Each rear rotor of a toy flying car swings by hand through 90 degrees, from level for flight to upright for driving, and this piece carries and guards it. Distances run outward from the car's centre line along the hinge axis. A 4.4 mm sleeve, shared with the opposite side's piece, ends at 2.9 mm. A plunger 3.4 mm wide, centred at 6.8 mm, pushes up from below with 9 N when upright and 10.4 N when level. A retaining wall starts at 8.75 mm, and an outer bearing of 6.45 mm bore ends at 18.3 mm. One stop face lies 1.6 mm behind the axis at 4.2 mm above it, the other 1.6 mm below it at 4.2 mm ahead; both lean 11 degrees inward. The rotor's centre is at 45.4 mm, 31.5 mm above the ground: a 7 × 20 mm motor with two 0.65 mm leads and a 44.4 mm propeller giving 0.26 N. We need 200,000 a year, for both sides.

Ring, motor cup, arm, journal and cam are one PP moulding, so nothing has to be joined along the swinging arm. Its bearings, cam and ring are alike fore and aft, so one mould serves both sides.

The hinge axis runs through the ring's middle, and thrust therefore does not turn the carrier. A 6.2 mm journal runs in the outer bearing and a 4.2 mm pivot in the sleeve. Between them sits a cam 6.2 mm wide at its foot. The plunger pushes on one of its 0.5 mm corners, 2.2 to 2.9 mm off the axis, for about 25 mN m toward either stop. The cam narrows into the lug that meets both stops, and its end face against the retaining wall keeps the carrier in.

The ring is 50 mm across and 0.76 mm thick, and clears the ground by 6.5 mm when upright. The leads run under the arm and the journal and come out beside the pivot. The long arm is the weak point in a crash.

The model, in build123d:

```python
"""Rear carrier, drawn level. The origin is the ring's middle, on the hinge axis; z points up along the motor, and the car's centre line is at x = -REAR_X."""

import functools
import math
from build123d import *

REAR_X = 45.4
WALL = 0.8
GAP = 0.15                                         # from the car's centre line to the pivot's end
HOUSING_X = 18.3
RING_R, LIP_R, RING_LOW, RING_KNEE, RING_TOP = 23, 25, -4.1, 0.4, 4
REAR_WALL = 0.76
CUP_TOP, CUP_WAIST, CUP_END, CUP_R = 1.3, -11.5, -21.5, (4.4, 4.6, 4.42)
CUP_ROOF, CUP_SLOT, CUP_SLOTS, MOTOR_SEAT = 0.85, 2.6, 3, 1
CUP_WINDOW = (-3, -0.8)                            # x of the two slots beside the arm, each closed by a bar at the cup's end; side cores form them
CUP_PAD = (2.6, 2.8, 0.4)                          # above each slot: width, height and relief
MOTOR_BARB, BARB_W = 0.2, 1.8                      # square barbs on both bars reach as far under the motor's end cap as the core strips
SPOKE_W, SPOKE_H, SPOKE_ANGLE = 1.2, 1.9, 60
SPOKE_PAD = (2.4, 2.8, 0.5)                        # where a spoke meets the ring: width, height and relief
ARM_W, ARM_H, WIRE_WAY = 3.6, 4.5, 1.8
ARM_WINDOW, HOOK_T = (18.4, 21.6), 0.9             # radii between which the hook for the leads lies
MOTOR_D = 7
MOTOR_L = 20
SHAFT_D = 1
MOTOR_GRIP = 0.1
MOTOR_TOP = CUP_TOP - CUP_ROOF
MOTOR_CAP = MOTOR_TOP - MOTOR_L
FLANGE_D, FLANGE_W, JOURNAL_D, JOURNAL_PLAY = 8, 1.2, 6.2, 0.25
JOURNAL_WAY = -0.8                                 # roof of the leads' channel, below the journal's axis
CAM_X, CAM_W, CAM_CORNER = (5.1, 8.5), JOURNAL_D, 0.5
LUG_W, LUG_R = 2.6, 5.8                            # the cam narrows into the stop lug, clear of a plunger that rocks in its pocket
NECK_D, NECK_L = 4.6, 0.4                          # beside the cam the journal is relieved for the plunger
PIVOT_D = 4.2


def on_line(line, at):
    (a, u), (b, v) = line
    return u + (v - u) * (at - a) / (b - a)


def lean(degrees):
    return math.tan(math.radians(degrees))


def outline(points, blends=None):
    """A closed outline whose corners are blended over the given lengths; 0 leaves a corner sharp."""
    points, edges = [Vector(p) for p in points], []
    blends = blends or [0] * len(points)
    ends = [[p + (q - p).normalized() * min(blend, 0.46 * (q - p).length) for q in (points[k - 1], points[(k + 1) % len(points)])]
            for k, (p, blend) in enumerate(zip(points, blends))]
    for k, (a, b) in enumerate(ends):
        if blends[k]:
            edges.append(Edge.make_bezier(a, points[k], b))
        edges.append(Edge.make_line(b, ends[(k + 1) % len(ends)][0]))
    return Wire(edges)


def block(x, y, z, draft=0.0):
    """A block between the pairs x and y, which narrows by draft from the first z to the second."""
    d = abs(z[1] - z[0]) * lean(draft)
    (x0, x1), (y0, y1) = sorted(x), sorted(y)
    if not draft:
        return Solid.make_box(x1 - x0, y1 - y0, abs(z[1] - z[0]), Plane((x0, y0, min(z))))
    ends = [outline([(x0 + e, y0 + e, h), (x1 - e, y0 + e, h), (x1 - e, y1 - e, h), (x0 + e, y1 - e, h)]) for e, h in ((0, z[0]), (d, z[1]))]
    return Solid.make_loft(ends, ruled=True)


def about(middle, size):
    return middle - size / 2, middle + size / 2


def spoke_foot(r):
    """Height of the cone on which the spokes and the arm lie."""
    return on_line([(CUP_R[1], CUP_WAIST), (RING_R, RING_LOW)], r)


def spoke(width, height, end):
    sections = []
    for r, low in ((CUP_R[1] - 0.9, spoke_foot(CUP_R[1] - 0.9)), (RING_R, RING_LOW), (end, RING_LOW)):
        top = width / 2 - height * lean(1)
        sections.append(outline([(r, -width / 2, low), (r, width / 2, low), (r, top, low + height), (r, -top, low + height)], (0, 0, 0.4, 0.4)))
    return Solid.make_loft(sections, ruled=True)


def wire_way(roof):
    """The leads' channel: up the cup, along the underside of the arm, through the ring and on under the roof's points (x, z)."""
    top = lambda r: spoke_foot(r) + ARM_H - WALL
    side = [(-3, CUP_END - 1), (-3, top(3)), (-RING_R, top(RING_R)), *roof, (roof[-1][0], CUP_END - 1)]
    return Solid.make_loft([outline([(x, s * (WIRE_WAY / 2 - z * lean(0.5) - 0.05), z) for x, z in side]) for s in (1, -1)], ruled=True)


def cup_window(side, reach=6):
    """One of the two slots whose foot is a barb's catch face."""
    return block(CUP_WINDOW, (side * 1.6, side * reach), (MOTOR_CAP - 0.05, CUP_WAIST - 0.5))


def arm_window():
    """The steel that forms the top of the leads' hook comes through the arm here."""
    r0, r1 = ARM_WINDOW
    side = [(r0, spoke_foot(r0) + HOOK_T), (r1, spoke_foot(r1) + HOOK_T), (r1 + 0.1, 2), (r0 - 0.1, 2)]
    return Solid.make_loft([outline([(-r, s * (WIRE_WAY / 2 + 0.04 + z * lean(0.6)), z) for r, z in side]) for s in (1, -1)], ruled=True)


def wire_hook():
    r0, r1 = ARM_WINDOW[0] + 0.1, ARM_WINDOW[1] - 0.1
    side = [(r0, spoke_foot(r0)), (r1, spoke_foot(r1)), (r1, spoke_foot(r1) + HOOK_T), (r0, spoke_foot(r0) + HOOK_T)]
    return Solid.extrude(Face(outline([(-r, -ARM_W / 2 + 0.4, z) for r, z in side])), (0, ARM_W / 2 - 0.3, 0))


def ring_section(wall):
    """Inner and outer face of the band: foot, knee, middle of the flare and lip."""
    inner = [(RING_R, RING_LOW), (RING_R + 0.08, RING_KNEE), (RING_R + 0.45, 2.45), (LIP_R - 0.65, RING_TOP)]
    outer = [(RING_R + wall, RING_LOW), (RING_R + wall + 0.11, RING_KNEE), (RING_R + wall + 0.39, 2), (LIP_R, RING_TOP - 0.7)]
    return inner, outer


@functools.cache
def guard(wall):
    """Ring, motor cup, two spokes and the arm."""
    inner, outer = ring_section(wall)
    bore = (MOTOR_D - MOTOR_GRIP) / 2
    mouth, tip = bore + (MOTOR_L - MOTOR_SEAT) * lean(0.55), MOTOR_D / 2 - MOTOR_BARB
    with BuildPart() as barbs:
        with BuildSketch(Plane.XZ):
            Polygon((tip, MOTOR_CAP), (tip, MOTOR_CAP - 0.5), (mouth + 0.2, CUP_END + 0.1), (mouth + 0.2, MOTOR_CAP), align=None)
        revolve(axis=Axis.Z)
        add(block((CUP_WINDOW[1] - BARB_W, CUP_WINDOW[1]), (-6, 6), (CUP_END, 0)), mode=Mode.INTERSECT)
    with BuildPart() as frame:
        add([spoke(SPOKE_W, SPOKE_H, RING_R + 0.4).rotate(Axis.Z, a) for a in (SPOKE_ANGLE, -SPOKE_ANGLE)])
        add(spoke(ARM_W, ARM_H, RING_R + 0.4).rotate(Axis.Z, 180))
        with BuildSketch(Plane.XZ):
            with BuildLine():
                Polyline(inner[1], inner[0], outer[0], outer[1])
                ThreePointArc(*inner[1:])
                ThreePointArc(*outer[1:])
                Polyline(outer[3], (LIP_R, RING_TOP - 0.25), (LIP_R - 0.25, RING_TOP), inner[3])
            make_face()
            with BuildLine():
                Polyline((CUP_R[0], CUP_TOP - 0.6), (CUP_R[1], CUP_WAIST), (CUP_R[2], CUP_END), (mouth + 0.03, CUP_END), (bore, MOTOR_TOP - MOTOR_SEAT), (bore, MOTOR_TOP),
                         (SHAFT_D, MOTOR_TOP), (SHAFT_D, CUP_TOP), (CUP_R[0] - 0.6, CUP_TOP))
                RadiusArc((CUP_R[0] - 0.6, CUP_TOP), (CUP_R[0], CUP_TOP - 0.6), 0.6)
            make_face()
        revolve(axis=Axis.Z)
        add(barbs.part)
        (width, height, relief), foot = CUP_PAD, CUP_WAIST - 0.3
        add([block((CUP_R[0] - 0.3, CUP_R[1] + relief), about(0, width), (foot, foot + height), 1).rotate(Axis.Z, 360 / CUP_SLOTS * k) for k in range(CUP_SLOTS)])
        width, height, relief = SPOKE_PAD
        add([block((RING_R - relief, RING_R + 0.3), about(0, width), (RING_LOW, RING_LOW + height), 1).rotate(Axis.Z, a) for a in (SPOKE_ANGLE, -SPOKE_ANGLE)])
        add([block((2, 6), about(0, CUP_SLOT + 0.3), (CUP_END - 1, CUP_WAIST - 0.5), 0.8), cup_window(1), cup_window(-1)], mode=Mode.SUBTRACT)
    return frame.part


def rear_wire_way():
    """Its roof falls inside the cam, so that the leads come out beside the pivot, through a flared mouth."""
    x0, x1 = (x - REAR_X for x in CAM_X)
    out = -PIVOT_D / 2 - 0.02
    mouth = Solid.extrude(Face(outline([(x0 - 0.3, -1.7, out), (x0 + 1.3, -0.7, out), (x0 + 1.3, 0.7, out), (x0 - 0.3, 1.7, out)])), (0, 0, -2))
    return wire_way([(-RING_R - 1.5, JOURNAL_WAY), (x1, JOURNAL_WAY), (x0 + 1.4, out), (x0 - 0.3, out)]).fuse(mouth)


flange, (x0, x1) = HOUSING_X + JOURNAL_PLAY - REAR_X, (x - REAR_X for x in CAM_X)
neck, pivot, end = JOURNAL_D / 2, PIVOT_D / 2, GAP - REAR_X
draft = (LUG_R + 1) * lean(0.6)
with BuildPart() as piece:
    with BuildSketch(Plane.YZ.offset(x0)) as cam:      # cam, which narrows into the stop lug
        Polygon((-CAM_W / 2, -CAM_W / 2), (CAM_W / 2, -CAM_W / 2), (LUG_W / 2, LUG_R), (-LUG_W / 2, LUG_R), align=None)
        fillet(cam.vertices().group_by(Axis.Y)[0], CAM_CORNER)
    extrude(amount=x1 - x0)
    add(Solid.extrude(Face(outline([(x, -5, z) for x, z in ((x0, -5), (x1, -5), (x1, 0), (x1 - draft, LUG_R + 1), (x0 + draft, LUG_R + 1), (x0, 0))])), (0, 10, 0)), mode=Mode.INTERSECT)
    add(guard(REAR_WALL))
    add(Solid.make_loft([outline([(flange + 0.8, -w, z), (x, -w, z), (x, w, z), (flange + 0.8, w, z)])
                         for x, w, z in ((-RING_R - 0.3, neck - 0.3, RING_LOW + 0.6), (-RING_R - 0.45, neck - 0.2, 1), (-LIP_R + 0.75, neck - 0.15, RING_TOP - 0.4))], ruled=True))
    with BuildSketch():      # pivot, journal and flange
        Polygon((end, 0), (end, pivot - 0.4), (end + 0.4, pivot), (x1 - 0.5, pivot), (x1 - 0.5, NECK_D / 2), (x1 + NECK_L, NECK_D / 2), (x1 + NECK_L + 0.8, neck),
                (flange, neck), (flange + 0.05, FLANGE_D / 2), (flange + FLANGE_W - 0.1, FLANGE_D / 2), (flange + FLANGE_W + 0.05, 0), align=None)
    revolve(axis=Axis.X)
    add([rear_wire_way(), arm_window()], mode=Mode.SUBTRACT)
    add(wire_hook())

result = piece.part
```
